Design the closure for a male Luer lock outlet, 500,000 a year at a few cents each, for throwaway use with water, ethanol, oils, fuels and ketones at -23 to 66 °C. Measured from its open end, it needs a blind 6% conical socket (4.270 to 4.315 mm at the mouth, at least 7.5 mm deep, entry radius up to 0.5 mm) for cones 3.925 to 3.990 mm at the tip, and a right-hand two-start thread of 5 mm lead, 7.73 to 7.83 mm across, with a base up to 1.2 mm wide and a crest of at least 0.3 mm; the body must stay within 6.73 mm for the first 5.5 mm to clear the outlet's collar, and the mouth and thread must stay within limits in room air. Two fingers close it with up to 120 N mm, it then holds 3.3 bar and a 35 N pull, and neighbouring outlets leave it 12 mm across and 10.5 mm of length.

The socket has to seal by itself, so the wall must stretch and spring back. Unfilled PA6 does that and bears the samples. It grows about 0.7% in room air, so the mouth is 4.28 mm and the thread 7.75 mm, both low in their limits.

Injection moulding suits the volume and price. A tapered pin forms the 7.8 mm socket without a seam, and two side slides form the outside. The two thread ridges run out in cones on a 1.15 mm band, which removes the flanks that would catch in the slides.

Behind the band the barrel is 5.85 mm across, with at least 0.82 mm of wall. The head, 2.4 mm thick, starts 6.5 mm from the mouth, clear of the collar. Its six ribs reach 10.9 mm, so 120 N mm puts 11 N on each of two opposite ribs.

A low boss on the closed face takes the gate, away from grip and seal, and brings the floor to 1.45 mm.

The model, in build123d:

```python
"""Cap. The whole cap, one nylon moulding.

The axis is Z: the closed face lies at z = 0, the mouth (the brief's open end) at z = LENGTH.
"""

from math import radians, tan
from build123d import *

LENGTH = 8.9
HEAD_D = 9.9
HEAD_H = 2.4
HEAD_EDGE_R = 0.25
HEAD_DRAFT = 1  # on the back of the head
RIBS = 6
RIB_D = 10.9
RIB_FOOT_W = 2.7  # across the foot of a rib, just under the head's rim
RIB_FOOT_D = 9.5
RIB_FLANK = 45
RIB_R = 0.4
RIB_TWIST = -10  # degrees over the head, left-handed
BOSS_D = 4.9
BOSS_H = 0.35
BOSS_TAPER = 40
BOSS_R = 0.3
BARREL_D = 5.85
BARREL_ROOT_R = 0.4
BAND_D = 6.6  # 6.73 at most
BAND_H = 1.15  # the thread's base, 1.2 at most
THREAD_D = 7.75  # 7.73 to 7.83
THREAD_FLANK = 30
LEAD = 5.0
STARTS = 2
RIDGE_ARC = 200  # degrees of helix, enough to run out at both edges of the band
RIDGE_TRIM = 0.4  # the helix is swept oversize and trimmed to the major diameter
MOUTH_D = 4.28  # 4.270 to 4.315
TAPER = 0.06
SOCKET_DEPTH = 7.8  # 7.5 of taper and the floor's round: the smallest male cone seals short of it
ENTRY_R = 0.5  # lead-in, the most that ISO 80369-7 allows
FLOOR_R = 0.25
BAND_Z = LENGTH - BAND_H
FLOOR_Z = LENGTH - SOCKET_DEPTH


def head():
    """The grip: a disc with slanted ribs, rounded at both faces."""
    with BuildSketch() as outline:
        with PolarLocations(RIB_FOOT_D / 2, RIBS):
            Triangle(a=RIB_FOOT_W, B=RIB_FLANK, C=RIB_FLANK, align=(Align.CENTER, Align.MIN), rotation=-90)
        Circle(HEAD_D / 2)
        Circle(RIB_D / 2, mode=Mode.INTERSECT)
        fillet(outline.vertices(), RIB_R)
    with BuildPart() as grip:
        loft([Pos(Z=HEAD_H * t) * Rot(Z=RIB_TWIST * (t - 0.5)) * outline.face() for t in (0, 0.5, 1)])
        with BuildSketch(Plane.XZ):  # draft on the back
            Polygon((0, HEAD_H), (RIB_D, HEAD_H - RIB_D * tan(radians(HEAD_DRAFT))), (0, LENGTH), align=None)
        revolve(axis=Axis.Z, mode=Mode.SUBTRACT)
        front, *_, back = grip.faces().sort_by(Axis.Z)
        fillet(front.outer_wire().edges() + back.outer_wire().edges(), HEAD_EDGE_R)
    return grip.part


def thread_section(inner_d, outer_d):
    """Corners (radius, z) of the thread's trapezoid between two diameters; at its root it is as wide as the band."""
    inner, outer = ((d - BAND_D) / 2 * tan(radians(THREAD_FLANK)) for d in (inner_d, outer_d))
    return [(inner_d / 2, BAND_Z + inner), (outer_d / 2, BAND_Z + outer), (outer_d / 2, LENGTH - outer), (inner_d / 2, LENGTH - inner)]


def ridge():
    """One start of the thread: fullest on +X, it runs out in a cone at each edge of the band."""
    rise = LEAD * RIDGE_ARC / 360
    with BuildPart() as thread:
        with BuildLine():
            Helix(LEAD, rise, BAND_D / 2)
        with BuildSketch(Plane.XZ), Locations((0, -rise / 2)):
            Polygon(*thread_section(BARREL_D, THREAD_D + RIDGE_TRIM), align=None)
        sweep(is_frenet=True)
        with BuildSketch(Plane.XZ):
            Polygon(*thread_section(BAND_D, THREAD_D), align=None)
        revolve(axis=Axis.Z, mode=Mode.INTERSECT)
    return thread.part.rotate(Axis.Z, -RIDGE_ARC / 2)


def rim(part, d):
    """The lowest round edge of diameter d about the axis."""
    return part.edges().filter_by(GeomType.CIRCLE).filter_by(lambda e: abs(2 * e.radius - d) < 0.001).sort_by(Axis.Z)[0]


grip, start = head(), ridge()
floor_d = MOUTH_D - TAPER * SOCKET_DEPTH
with BuildPart() as cap:
    add(grip)

    # Boss, blended into the closed face
    with BuildSketch():
        Circle(BOSS_D / 2)
    extrude(amount=-BOSS_H, taper=BOSS_TAPER)
    fillet([rim(cap, BOSS_D), cap.edges().sort_by(Axis.Z)[0]], BOSS_R)

    # Barrel
    with BuildSketch():
        Circle(BARREL_D / 2)
    extrude(amount=BAND_Z)
    fillet(rim(cap, BARREL_D), BARREL_ROOT_R)

    # Thread band
    with BuildSketch(Plane.XY.offset(BAND_Z)):
        Circle(BAND_D / 2)
    extrude(amount=BAND_H)

    # Blind socket, whose wall is the seal
    with BuildSketch(Plane.XZ):
        Polygon((0, FLOOR_Z), (floor_d / 2, FLOOR_Z), (MOUTH_D / 2, LENGTH), (0, LENGTH), align=None)
    revolve(axis=Axis.Z, mode=Mode.SUBTRACT)
    fillet(rim(cap, floor_d), FLOOR_R)
    fillet(rim(cap, MOUTH_D), ENTRY_R)

    # Lock thread
    with PolarLocations(0, STARTS):
        add(start)

result = cap.part
```
